- Sits between the bearing housing and the gear set of an oil motor, and closes the gear chambers. Datum: its front face; the gear set starts at z = 28.
- In front: a 68 mm bearing cup stands 3.5 mm past the datum; a nut and tab washer, 62 mm across, and the shaft's end reach z = 18.5. An O-ring 70 x 2, in a 74 mm recess in the housing's end, seals on the datum face.
- A rubber ring, 44 mm seat, bears on the shaft's end and needs a floor at z = 22.5.
- A 22.8 mm link passes through, swinging 1.5 mm off centre; its 29 mm splined head must pass at assembly.
- Behind: a star slides on the face under up to 230 bar; O-ring 82.5 x 2 against a flat neighbour.
- Leakage leaves by a 6 mm hole in the gear body, 38.4 above the axis, and by a G1/4 side port.
- Four M10 screws pass on a 104 circle. Between them, on 106.4, M12 screws need 22 mm of width up to z = 17.
- 8,000 a year.

One side of this plate is a running face and the other a set of pockets, so I step the pockets down from the front: 68.02 mm for the cup, 65 mm to a depth of 19 for the nut, 44 mm to 22.5 for the rubber ring, then a 33 mm hole for the swinging link. Behind the 65 mm recess 9 mm of iron is left to back the gear chambers.

Ductile iron, sand cast and then ground on its faces, gives a stiff body and a flat running surface. Cast flutes of 12.5 mm radius make room for the M12 screws. They stop at 19 mm, because they overlap the rear O-ring groove in radius and must leave metal under it.

A slanted 4 mm hole joins the corner of the recess to the leakage hole. The G1/4 port enters from the side, 22 mm above the axis, where its thread clears both the flute and the M10 hole. Its drill breaks into the recess.

CAD program (build123d, mm):

```python
"""Intermediate plate."""

from math import copysign, cos, radians, sin, tan
from build123d import *

HOUSING_L = 45
PLATE_T = 28
FRONT_HALF = 51.5
SIDE_R = 260
CORNER_R = 15
CAST_R = 3
DRAFT = 1
TIE_CIRCLE = 104
TIE_HOLE = 10.2
GLAND_DEPTH = 1.5
GLAND_W = 2.6
BODY_GROOVE_D = 85
MOUNT_CIRCLE = 106.4
FLUTE_R, FLUTE_L = 12.5, 19  # in the intermediate plate, so that screws M12x35 go in from behind
BEARING_D = 68
BEARING_W = 19
CUP_W = 14.5
CUP_SHOULDER_D = 65
SPACER_W = 4
SPIGOT_D = BEARING_D + 0.02
Z_BEARING = 11
CUP_PLAY = 0.05  # so that the plate closes on the housing, not on the cups
Z_SPACER = Z_BEARING + BEARING_W
Z_NUT = Z_SPACER + SPACER_W + BEARING_W
CUP_INSET = BEARING_W - CUP_W
RECESS_DEPTH, CONE_SEAT_D, CONE_SEAT_DEPTH, PLATE_BORE = 19, 44, 22.5, 33
DRAIN_D = 13.16
DRAIN_CORE = 11.8
DRAIN_TAPPED = 15.5
DRAIN_DRILLED = 26
DRAIN_SEAT = (-48, 22, 12.5)
DRAIN_SEAT_D = 21
LINK_D, LINK_SLANT = 4, 32  # from the corner of the plate's recess to the leakage hole
UP = (Align.CENTER, Align.CENTER, Align.MIN)
TIES = PolarLocations(TIE_CIRCLE / 2, 4, 45).locations
MOUNTS = PolarLocations(MOUNT_CIRCLE / 2, 4).locations
DRAIN = Location(DRAIN_SEAT, (0, -90, 0))
LINK = Location((0, CUP_SHOULDER_D / 2, RECESS_DEPTH), (-LINK_SLANT, 0, 0))
PLATE_STEPS = [
    (SPIGOT_D, Z_NUT - CUP_INSET + CUP_PLAY - HOUSING_L), (CUP_SHOULDER_D, RECESS_DEPTH), (CONE_SEAT_D, CONE_SEAT_DEPTH), (PLATE_BORE, PLATE_T)]


def polar(r, angle):
    return r * cos(radians(angle)), r * sin(radians(angle))


def half_section(points):
    face = Face(Wire.make_polygon([(r, 0, z) for r, z, *_ in points]))
    for r, z, radius in (point for point in points if len(point) == 3):
        face = face.fillet_2d(radius, face.vertices().sort_by_distance((r, 0, z))[:1])
    return face


def to_axis(points):
    """A turned contour, closed to the axis."""
    return half_section([(0, points[0][1]), *points, (0, points[-1][1])])


def band(inner_d, outer_d, z0, z1):
    return half_section([(inner_d / 2, z0), (outer_d / 2, z0), (outer_d / 2, z1), (inner_d / 2, z1)])


def point_length(d, angle=140):
    return d / 2 / tan(radians(angle / 2))


def drilled(d, depth, angle=140):
    """A blind hole down from z = 0 that ends in the drill's point."""
    return Solid.revolve(half_section([(0, 0), (d / 2, 0), (d / 2, -depth), (0, -depth - point_length(d, angle))]), 360, Axis.Z)


def body_groove(z):
    return band(BODY_GROOVE_D - GLAND_W, BODY_GROOVE_D + GLAND_W, z - GLAND_DEPTH, z)


def body_outline(half):
    """A square with bulging sides and round corners."""
    with BuildSketch() as outline:
        Rectangle(3 * half, 3 * half)
        for angle in range(0, 360, 90):
            with Locations(polar(SIDE_R - half, angle)):
                add(Rot(0, 0, angle) * Face(Wire.make_circle(SIDE_R)), mode=Mode.INTERSECT)
        fillet(outline.vertices(), CORNER_R)
    return outline.sketch


def drafted(outline, parting, *ends, angle=DRAFT):
    """A cast prism that narrows from its parting to each end."""
    plane = Plane.XY.offset(parting)
    with BuildPart() as body:
        for end in ends:
            with BuildSketch(plane):
                add(outline)
            extrude(amount=end - parting)
            sides = body.faces().filter_by(plane, reverse=True).filter_by_position(Axis.Z, *sorted((parting, end)))
            draft(sides, plane, copysign(angle, end - parting))
    return body.part


def plate_body(front=0, rear=PLATE_T):
    """The intermediate plate, with a flute behind each mounting hole."""
    widening = (FLUTE_L - front) * tan(radians(1.5 * DRAFT))
    flute = Solid.revolve(to_axis([(FLUTE_R + widening, front), (FLUTE_R, FLUTE_L, CAST_R)]), 360, Axis.Z)
    with BuildPart() as body:
        add(drafted(body_outline(FRONT_HALF), rear, front))
        with Locations(MOUNTS):
            add(flute, mode=Mode.SUBTRACT)
    return body.part


with BuildPart() as plate:
    add(plate_body())
    for d, depth in PLATE_STEPS:
        Cylinder(d / 2, depth, align=UP, mode=Mode.SUBTRACT)
    revolve(body_groove(PLATE_T), mode=Mode.SUBTRACT)
    with Locations(TIES):
        Hole(TIE_HOLE / 2)
    with Locations(LINK):
        Cylinder(LINK_D / 2, PLATE_T, mode=Mode.SUBTRACT)
    with BuildSketch(Plane(DRAIN)):
        SlotCenterPoint((0, -FLUTE_R / 2), (0, 0), DRAIN_SEAT_D)
    extrude(amount=5, mode=Mode.SUBTRACT)
    with Locations(DRAIN):
        Hole(DRAIN_D / 2, DRAIN_TAPPED)
        add(drilled(DRAIN_CORE, DRAIN_DRILLED), mode=Mode.SUBTRACT)

result = plate.part
```
